- Lets the infrared of a remote through the roof of a window cleaning robot to a receiver on a board below, and hides that board from view.
- Datum: the window's centre; heights from the glass that the robot stands on.
- The opening is a slot with round ends, 42.7 x 20.2 mm, through a roof from 68 to 70 mm. The outside must be flush.
- It is fitted from inside, and must not fall out or be pushed in by a finger.
- Three lamp lenses sit beside it at y 16, x 0 and ±11; their flanges have a radius of 3.5 mm.
- The board's top face is at 62.5 mm.
- Splashed with dirty water, 0 to 40 °C.
- 50,000 a year.

Infrared must pass and light mustn't show the board, which polycarbonate does when dyed dark with a dye that is clear to infrared. It is moulded in a polished tool.

The raised part is 42.5 x 20 mm and 2 mm high, so it fills the opening flush with 0.1 mm all round. Behind it a flange of 46.5 x 24 mm, 1.2 mm thick, gives the adhesive a land nearly 2 mm wide. The flange can't grow much: it ends 12 mm from the centre and the lens flanges begin at 12.5 mm.

A pocket from behind leaves a pane of 1.6 mm. That keeps the wall near the 1.5 mm of the sides, so the visible face doesn't sink, and the infrared has less plastic to cross. The edge gate goes into the flange, where nobody sees it.

The model, in FreeCAD:

```python
"""Window."""

import FreeCAD as App
import Part
from FreeCAD import Vector

TOP_Z = 70
WINDOW_W = 42.5
WINDOW_H = 20
WALL = 2
CEILING_Z = TOP_Z - WALL


def make_slot(width, height, z, thickness):
    r = height / 2
    x = width / 2 - r
    wire = Part.Wire([
        Part.LineSegment(Vector(-x, -r, z), Vector(x, -r, z)).toShape(),
        Part.Arc(Vector(x, -r, z), Vector(x + r, 0, z), Vector(x, r, z)).toShape(),
        Part.LineSegment(Vector(x, r, z), Vector(-x, r, z)).toShape(),
        Part.Arc(Vector(-x, r, z), Vector(-x - r, 0, z), Vector(-x, -r, z)).toShape(),
    ])
    return Part.Face(wire).extrude(Vector(0, 0, thickness))


def make_window():
    pane = make_slot(WINDOW_W, WINDOW_H, CEILING_Z, WALL)
    flange = make_slot(WINDOW_W + 4, WINDOW_H + 4, CEILING_Z - 1.2, 1.2)
    pocket = make_slot(WINDOW_W - 3, WINDOW_H - 3, CEILING_Z - 1.2, 1.6)
    return pane.fuse(flange).cut(pocket).removeSplitter()


result = make_window()
Part.show(result)
```
